Two of these sit end to end on a servo motor's shaft, under a core 17 mm long. Each carries one row of eight magnets and closes their magnetic circuit.

Datum: shaft axis, with the key at +y. The shaft seat is 16.016 mm, js5. The key is 4 mm wide and reaches radius 9.5. Each magnet is an arc 34° wide and 8.5 mm long, with an inner radius of 16.03 mm and about 0.9 T at its face. The two rows must stand 7.5° apart round the shaft, half a cogging period. Magnets are glued and must be placed without a jig.

Peak torque is 1.91 N m for the pair, and top speed is 5000 rpm. Motors: 20,000 a year, so 40,000 pieces.

One part number can serve both rows if its magnets stand 3.75° off the keyway: turned over, the second sleeve puts them 3.75° off the other way. That gives the 7.5°.

The section is constant over its 8.5 mm length, so it is pressed and sintered in steel, with only the bore ground. Eight ribs, 2.9 mm wide, stand 0.7 mm above the 32 mm outside. The gap between two magnets is 11°, or 3.1 mm, so the ribs place them with a little play for glue.

The bore is 16 mm JS5, which leaves it 0.008 to 0.024 mm tight on the shaft. The keyway is 4.06 mm wide and ends at radius 9.8, clear of the key's top. Over it 6.2 mm of steel remains. Half a magnet's flux, 0.9 T × 4.75 mm, gives about 0.7 T there, well below saturation.

CAD program (FreeCAD, mm):

```python
"""Rotor sleeve. Its ribs place the magnets half the skew off the keyway; the second sleeve goes on turned over."""

import FreeCAD as App
import Part
from FreeCAD import Vector

SLEEVE_SEAT_D = 16
KEY_W = 4
KEYWAY_DEPTH = 1.8
POLES = 8
LAMINATIONS = 34
LAMINATION_T = 0.5
STACK_L = LAMINATIONS * LAMINATION_T
SLEEVE_D = 32
MAGNET_RIB = 2.9
SLEEVE_L, SKEW = STACK_L / 2, 7.5  # two rows of magnets, half a cogging period apart: it cogs 0.015 N m from peak to peak

ORIGIN = Vector(0, 0, 0)
Z = Vector(0, 0, 1)


def rounded_bar(width, depth, radius, corner):
    bar = Part.makeBox(width, depth, SLEEVE_L, corner)
    return bar.makeFillet(radius, [e for e in bar.Edges if e.BoundBox.ZLength > SLEEVE_L / 2])


def keyed_bore(d, seat):
    width = KEY_W + 0.06
    key = rounded_bar(width, seat / 2 + KEYWAY_DEPTH, 0.2, Vector(-width / 2, 0, 0))
    # the cylinder's seam lies inside the keyway
    round_bore = Part.makeCylinder(d / 2, SLEEVE_L).rotated(ORIGIN, Z, 90)
    return round_bore.fuse(key).removeSplitter()


bore = SLEEVE_SEAT_D

first_rib = 180 / POLES + SKEW / 2
rib = rounded_bar(1.4, MAGNET_RIB, 0.3, Vector(SLEEVE_D / 2 - 0.7, -MAGNET_RIB / 2, 0))
# ribs that place the magnets
ribs = [rib.rotated(ORIGIN, Z, first_rib + i * 360 / POLES) for i in range(POLES)]

# the cylinder's seam lies inside the first rib
sleeve = Part.makeCylinder(SLEEVE_D / 2, SLEEVE_L).rotated(ORIGIN, Z, first_rib)
sleeve = sleeve.multiFuse(ribs).removeSplitter()
sleeve = sleeve.cut(keyed_bore(bore, SLEEVE_SEAT_D))

result = sleeve
Part.show(result)
```
